Two 6900 ball bearings sit side by side in the eye of a robot's wrist, and the eye drops into a fork before the pin goes through. Each bearing needs an adapter to the pin.

- Bearing: bore 10 mm, width 6 mm, inner ring 13.8 mm outside.
- Pin: 7.99 mm, slid in by hand.
- The eye stands 0.8 mm past the bearings on each side, and its opening there is at least 19 mm. It must not rub on the fork.
- The fork's slot is 16 mm wide, and the whole stack needs about 1 mm of play in it until the pin's screw closes it.
- That screw clamps the stack with about 5 kN, which must pass through the inner rings only.
- Nothing may fall out while the fork is put on.

480 a year.

A flanged bush, turned from 303 stainless steel, does all of this. Its body is 10.01 mm, a light press fit, so it stays in the bearing while the fork goes on. It is pressed in before the bearing enters the eye, with the inner ring supported, so the force doesn't pass the balls.

The flange is 1.5 mm thick. It stands 0.7 mm past the eye, and two bearings with two flanges make a 15 mm stack in the 16 mm slot. At 13.6 mm across, the flange stays inside the 13.8 mm inner ring and touches nothing that turns against it. The 5 kN clamp gives it about 90 MPa where it bears on the ring.

The body is 5 mm long in a 6 mm ring. The two bushes therefore never meet, and the clamping force goes through the rings. The 8.015 mm bore is chamfered at the flange to guide the pin. The press fit closes it by about 0.006 mm in a 10.00 mm ring, and by about 0.01 mm in a ring 0.008 mm under size, which a standard bearing may be. In such a ring an 8.00 mm bore would lose all of the pin's 0.01 mm play, and the pin might no longer slide in by hand. So the bore is held between 8.01 and 8.02 mm, measured before pressing, which leaves the pin about 0.01 mm of play even there.

The model, in CadQuery:

```python
"""Wrist bush. Pressed into a wrist bearing's inner ring, where it stays while the fork is put on"""

import cadquery as cq

LEAD = 0.5  # lead-in chamfers
SEAT_PRESS = 0.02  # N7 seats for outer rings that turn under load; half of it gives M7, and m5 on this 10 mm body
SLEEVE_LEAD = 0.3
WRIST_BEARING = (10, 13.8, 22, 6)  # 6900, 1.27 kN static: 1.5 times its load with 40 kg at 2 g
BUSH_D, BUSH_L, BUSH_FLANGE_D, BUSH_FLANGE_T = WRIST_BEARING[0] + SEAT_PRESS / 2, 5, 13.6, 1.5
FORK_PIN_D = 8
BUSH_BORE = FORK_PIN_D + 0.015  # 8.01 to 8.02 before pressing, which closes it by up to 0.01

flange = cq.Workplane("XY").circle(BUSH_FLANGE_D / 2).extrude(BUSH_FLANGE_T).faces(">Z").edges().chamfer(LEAD)

bush = (
    cq.Workplane("XY")
    .circle(BUSH_D / 2)
    .extrude(-BUSH_L)
    .faces("<Z")
    .edges()
    .chamfer(SLEEVE_LEAD)
    .union(flange)
    .faces(">Z")
    .workplane()
    .hole(BUSH_BORE)
    .faces(">Z")
    .edges(cq.selectors.RadiusNthSelector(0))
    .chamfer(SLEEVE_LEAD)
)

result = bush
```
